Where a spraying drone's arm leaves its round body, the gap has to be closed against rain, mist and dust. Distances run along the arm from the body's centre. The arm's metal root is a 39.5 mm cylinder from 155.5 to 189 mm, with a chamfered inner end over which the part is fitted. Two screws are then put into the root at 185 mm, above and below; their heads are 5.7 mm across and stand on its surface. The two body shells, 352 mm across at their rims, form a 51 mm round opening about the same axis. It is closed from above and below after this part is in place. The arm shakes slightly in flight and carries no load through the seal. Work is outdoors at 5 to 40 °C, and 4,000 pieces a year are needed.

A stretch fit needs no clamp or glue, so I make the boot in EPDM, which stands up to weather. It is pressed in a mould parted at the open end.

The bore is 37.5 mm, so it stretches by 5% onto the 39.5 mm root. The outside is 52 mm, which the 51 mm opening squeezes by 0.5 mm all round. A ring-shaped groove, 12 mm deep from the inner end, separates these two lips. Each can then press on its own surface while the arm shakes, and the rubber stays thin enough to cure evenly.

The boot is 19.5 mm long and sits from 162 to 181.5 mm, within the plain part of the root and 0.65 mm short of the screw heads. Its outer end curves down to a lip 2 mm thick, so water runs off and the arm blends into the body.

The model, in FreeCAD:

```python
"""Arm boot. Blends the arm into the body; one lip is stretched by 5% onto the arm's root, the other seals in the shells. z runs outward from the boot's inner end, which sits 162 mm from the body's centre."""

import math

import FreeCAD as App
import Part
from FreeCAD import Vector

BOOT_D = 52
BOOT_FROM = 162
BOOT_FLARE = 175
BOOT_TO = 181.5
BOOT_LIP = 2
BOOT_BORE = 37.5
SOCKET_D = 39.5


def revolved(edges):
    """A round piece from the edges of its half section."""
    return Part.Face(Part.Wire(edges)).revolve(Vector(0, 0, 0), Vector(0, 0, 1), 360)


def half_section(*points):
    """(radius, height) points of a round piece."""
    return Part.makePolygon([Vector(r, 0, z) for r, z in points]).Edges


inner, outer, flare, length = BOOT_BORE / 2, BOOT_D / 2, BOOT_FLARE - BOOT_FROM, BOOT_TO - BOOT_FROM

# The flare is a hollow arc of radius 10
start, end = Vector(outer, 0, flare), Vector(inner + BOOT_LIP, 0, length)
sagitta = 10 - math.sqrt(10**2 - ((end - start).Length / 2) ** 2)
inward = Vector(start.z - end.z, 0, end.x - start.x).normalize()
middle = (start + end) * 0.5 + inward * sagitta
arc = Part.Arc(start, middle, end).toShape()

body = revolved(half_section((inner + BOOT_LIP, length), (inner, length), (inner, 0), (outer, 0), (outer, flare)) + [arc])

groove = revolved(half_section(
    (SOCKET_D / 2 + BOOT_LIP - 0.2, 0),
    (outer - BOOT_LIP + 0.2, 0),
    (outer - BOOT_LIP, flare - 1),
    (SOCKET_D / 2 + BOOT_LIP, flare - 1),
    (SOCKET_D / 2 + BOOT_LIP - 0.2, 0),
))
groove = groove.makeFillet(1, [e for e in groove.Edges if e.BoundBox.ZMin > flare - 1.01])

result = body.cut(groove)
Part.show(result)
```
